One cheek of a robot's wrist fork has an open pocket with plugs and a slip ring in it, and this part closes it. The cheek is 96 mm wide, with a flat end, its two corners rounded to 3 mm, and a round nose of 48 mm radius whose centre is 195 mm from the flat end. Round the pocket are six M3 threads, 8 mm deep. They lie 25, 110 and 195 mm from the flat end, 43.5 mm either side of the centre line. Everything inside, leads included, stays below the cheek's face. A loose cloth gaiter moves over the outside and mustn't catch. No load reaches it beyond a knock, but it comes off whenever a plug is changed. Ten are wanted per year.

Since everything inside stays below the face, a flat plate is enough and nothing has to be formed. It follows the cheek's outline, so there is no ledge for the gaiter to hang on.

The screws should be flush for the same reason, and that sets the thickness. An M3 countersink meets its 3.4 mm hole 1.7 mm down, so 3.04 mm plate keeps 1.4 mm of straight hole beneath it. A 1.5 mm sheet couldn't hold the head. M3 × 10 screws then reach 7 mm into the 8 mm threads.

5052-H32 aluminium is light at the end of an arm and stands up to damp. The blank is laser-cut, then drilled and countersunk, and painted white. The heads come within about 1 mm of the long edges, so the countersinks need a jig.

CAD program (CadQuery, mm):

```python
"""Cheek cover. Its flat end is at x = 445, the nose's centre at x = 640; z = 0 lies on the cheek's face."""

import cadquery as cq

T30 = 3.04
CLEAR = {3: 3.4, 4: 4.5, 5: 5.5, 6: 6.6, 8: 9, 10: 11, 12: 13.5, 16: 17.5}
SUNK_HEAD = 2.24  # ISO 10642: head over thread
FORE_L = 640
FORK_X = 445
FORK_R = 48
CHEEK_SCREW_X = (470, 555, FORE_L)
CHEEK_SCREW_Y = 43.5


def nosed(back, centre, radius, corner, height):
    """A bar along x with a round nose and rounded rear corners."""
    return (
        cq.Workplane("XY")
        .moveTo(back, -radius)
        .lineTo(centre, -radius)
        .threePointArc((centre + radius, 0), (centre, radius))
        .lineTo(back, radius)
        .close()
        .extrude(height)
        .edges("|Z and <X")
        .fillet(corner)
    )


def cheek_screws():
    return [(x, y) for x in CHEEK_SCREW_X for y in (-CHEEK_SCREW_Y, CHEEK_SCREW_Y)]


def make_cheek_cover():
    return (
        nosed(FORK_X, FORE_L, FORK_R, 3, T30)
        .faces(">Z")
        .workplane(origin=(0, 0, T30))
        .pushPoints(cheek_screws())
        .cskHole(CLEAR[3], SUNK_HEAD * 3, 90)
    )


result = make_cheek_cover()
```
